- Joins four rail blocks into one carriage and carries the saddle that holds the payload.
- Datum: centre of the carriage, on the block tops; y along the travel.
- Blocks: 34 wide, centred at (±31.5, ±29), each with M4 threads at ±13 both ways. The −x pair guides; its inner faces lie at x = −14.5, the other pair's at +14.5.
- Saddle seat 10 above the datum. Its M5 screws come from above at (±21, ±52.5), its 5 mm dowels at (−17.5, ±32.5).
- A belt run passes between the blocks, 12 below the datum.
- Fixed walls at x = ±49.5. The length may be 117 at most.
- Stop bumpers, 16 mm across, strike the ends at x = ±34, height 8.
- Thrust 537 N; about 11 kN in a runaway.
- 500 a year.

Block seats, keel and dowel holes must agree closely, so the plate is milled from 6061-T6. It is 97 × 116 × 10 mm and clears the walls by 1 mm a side.

A keel 2.5 mm deep runs the full length underneath. Its left flank lies at x = −14.5 and squares the plate against the guiding blocks. The right flank stops at 13.5, 1 mm clear, so the keel cannot jam between the two pairs.

The sixteen M4 heads sink 4.5 mm below the saddle's seat, which leaves 5.5 mm under them. At x = ±44.5 an 8 mm counterbore would just reach the plate's edge, so each outer row stands on an open ledge instead. The ledges end at y = ±47, which keeps the end faces at full thickness where the bumpers strike.

The M5 holes are threaded through all 10 mm, and the dowel holes are 6 deep.

CAD program (CadQuery, mm):

```python
"""Carriage plate."""

import math
import cadquery as cq

CLEAR = {3: 3.4, 4: 4.5, 5: 5.5}
COUNTERBORE = {3: 6.5, 4: 8, 5: 9.5}
DRILL_POINT = 140
LEAD_IN = 0.5
DOWEL_D = 5
DOWEL_SEAT = 6


def four(a, b):
    """The corners of a rectangle about the origin."""
    return [(-a, -b), (a, -b), (a, b), (-a, b)]


FLOOR = 10
RAIL_X = 31.5
BLOCK_W = 34
BLOCK_H = 24
BLOCK_Y = 29
BLOCK_HOLES = four(13, 13)
BLOCKS = four(RAIL_X, BLOCK_Y)
SADDLE_L = 116
SADDLE_Z = 44
SADDLE_SCREWS = four(21, 52.5)
SADDLE_DOWELS = [(-17.5, -32.5), (-17.5, 32.5)]  # on one side, so that the saddle fits one way round; they also reach through the saddle and place the plate that holds the belt's ends
PLATE_W, PLATE_Z, PLATE_R, PLATE_BORE_DEPTH = 97, FLOOR + BLOCK_H, 2, 4.5
PLATE_LEDGE_X, PLATE_LEDGE_Y, POCKET_R = 40, 47, 4.5  # the ledges stop short of the ends, where the bumpers land
KEEL_X, KEEL_H = (BLOCK_W / 2 - RAIL_X, RAIL_X - BLOCK_W / 2 - 1), 2.5  # its left flank bears on the master rail's blocks
PLATE_T = SADDLE_Z - PLATE_Z
PLATE_HOLES = [(x + u, y + v) for x, y in BLOCKS for u, v in BLOCK_HOLES]


def point_length(d):
    return d / 2 / math.tan(math.radians(DRILL_POINT / 2))


def pin_hole(depth):
    """A blind reamed hole for a dowel, with its lead-in."""
    r, core, deep = DOWEL_D / 2, DOWEL_D / 2 - 0.1, depth + 1
    profile = [(0, 0), (r + 0.3, 0), (r, -0.3), (r, -depth), (core, -depth), (core, -deep), (0, -deep - point_length(2 * core))]
    return cq.Workplane("XZ").polyline(profile).close().revolve(360, (0, 0, 0), (0, 1, 0))


def ledge(side):
    """The ledge for an outer row of block screws; side is -1 or 1."""
    inner, outer = PLATE_LEDGE_X, PLATE_W / 2 + 8
    return (
        cq.Workplane("XY")
        .box(outer - inner, 2 * PLATE_LEDGE_Y, PLATE_BORE_DEPTH, centered=(True, True, False))
        .edges("|Z")
        .fillet(POCKET_R)
        .translate((side * (inner + outer) / 2, 0, PLATE_T - PLATE_BORE_DEPTH))
    )


(left, right), c = KEEL_X, LEAD_IN
keel = [(left, 0), (left, c - KEEL_H), (left + c, -KEEL_H), (right - c, -KEEL_H), (right, c - KEEL_H), (right, 0)]
plate = (
    cq.Workplane("XY")
    .box(PLATE_W, SADDLE_L, PLATE_T, centered=(True, True, False))
    .edges("|Z")
    .fillet(PLATE_R)
    .union(cq.Workplane("XZ").polyline(keel).close().extrude(SADDLE_L / 2, both=True))
)
for side in (-1, 1):
    plate = plate.cut(ledge(side))

# the outer rows' heads sit on the ledges
inner_holes = [(x, y) for x, y in PLATE_HOLES if abs(x) < PLATE_LEDGE_X]
outer_holes = [(x, y) for x, y in PLATE_HOLES if abs(x) > PLATE_LEDGE_X]
plate = (
    plate.faces(">Z")
    .workplane(origin=(0, 0, PLATE_T))
    .pushPoints(inner_holes)
    .cboreHole(CLEAR[4], COUNTERBORE[4], PLATE_BORE_DEPTH)
    .pushPoints(outer_holes)
    .hole(CLEAR[4])
    .pushPoints(SADDLE_SCREWS)
    .hole(5)
)
for x, y in SADDLE_DOWELS:
    plate = plate.cut(pin_hole(DOWEL_SEAT).translate((x, y, PLATE_T)))

result = plate
```
